This is the core of a recliner's head pillow, covered in 1 mm cloth and held on a flat band across the back frame. The frame's side tubes leave 490 mm clear between them, the sling behind the pillow is 442 mm wide, and the pillow's centre line lies 133 mm below the axis of the 22 mm top bar, which it should not touch. It supports a resting head of about 50 N, gets damp outdoors and must dry again, and 100,000 are needed a year.

The head should find support wherever it rolls, so the core is 352 mm long, which still leaves the sling's laced edges free. It is 176 mm high and so ends 34 mm below the top bar.

The back is flat, to lie on the band without rocking. The front is a single arc of 96.5 mm radius that rises to 56 mm in the middle, fills the hollow of the neck and thins out to nothing above and below. One arc also lets a plain rectangle of cloth wrap it without darts.

The core is foam poured into a shut mould, which gives the finished shape without trimming. The mould parts at the flat back. The ends lean in by 2° so that the core comes out, and their curved edges are rounded to 8 mm so that no hard corner shows through the cover. How fast it dries is to be tested.

The part in CadQuery (millimetres):

```python
"""Pillow foam. The origin is the middle of the flat back, 133 mm below the top bar's axis; x runs up toward the bar, y across the frame, z toward the head."""

from math import cos, radians, sqrt, tan
import cadquery as cq

CLOTH_T = 1
PILLOW_W = 354
PILLOW_H = 178
PILLOW_R = 97
PILLOW_RISE = 61
PILLOW_EDGE = 8
COVER_PEAK = PILLOW_H / 2 * tan(radians(PILLOW_RISE))
COVER_AXIS = CLOTH_T / 2 + COVER_PEAK - PILLOW_R / cos(radians(PILLOW_RISE))

foam_r = PILLOW_R - CLOTH_T / 2
foam_axis = COVER_AXIS - CLOTH_T
half_base = sqrt(foam_r**2 - foam_axis**2)

ends = (
    cq.Workplane("XY")
    .rect(2 * PILLOW_H, PILLOW_W - 2 * CLOTH_T)
    .extrude(PILLOW_H / 2, taper=2)
)

foam = (
    cq.Workplane("XZ")
    .moveTo(half_base, 0)
    .threePointArc((0, foam_axis + foam_r), (-half_base, 0))
    .close()
    .extrude(PILLOW_W, both=True)
    .intersect(ends)
    .edges("not %LINE")
    .fillet(PILLOW_EDGE)
)

result = foam
```
